Along the side of a machine trailer the deck plate overhangs its side beam, and between the cross-frames that edge needs a prop.

Take the outer face of the side beam's web as datum:
- The deck's underside is 254 mm above the strip that forms the beam's lower edge. Deck and strip both reach 80 mm out from the web.
- The prop stands in this recess. Web, strip and deck are of weldable steel; the deck is laid on last and bears on the prop.
- It must stay behind the deck's edge, where ropes and passing objects rub.
- Along most of the deck, props are 875 mm apart. If a track runs along the very edge, allow 5 kN downward on each.
- Road salt and spray reach it.

Fourteen go on each trailer, so 2,800 a year are needed.

This is a flat piece of 8 mm S355, laser-cut, with no bends or holes. It fills the full 254 mm between strip and deck, so the deck bears on it directly.

The load arrives at the top and flows back into the web, so the plate is widest there: 70 mm, which supports most of the overhang and stays 10 mm behind the deck's edge. At the foot little load is left, and 45 mm is enough. The sloping front edge also leaves the recess more open for washing out.

Stress does not set the thickness: 5 kN over a top edge of 70 x 8 mm is only 9 MPa. At 8 mm the plate is stiff enough to stay straight while it is welded along one side.

CAD program (FreeCAD, mm):

```python
"""Side stiffener."""

import FreeCAD as App
import Part
from FreeCAD import Vector

PLATE = 8
DECK_Z = 1150
UNDER = DECK_Z - PLATE  # deck plate thickness
SIDE_Z = 880
RECESS = 80
SIDE_EDGE = SIDE_Z + PLATE

points = [(0, 0), (45, 0), (RECESS - 10, UNDER - SIDE_EDGE), (0, UNDER - SIDE_EDGE)]
t = PLATE

outline = Part.makePolygon([Vector(-t / 2, y, z) for y, z in points + points[:1]])
result = Part.Face(outline).extrude(Vector(t, 0, 0))
Part.show(result)
```
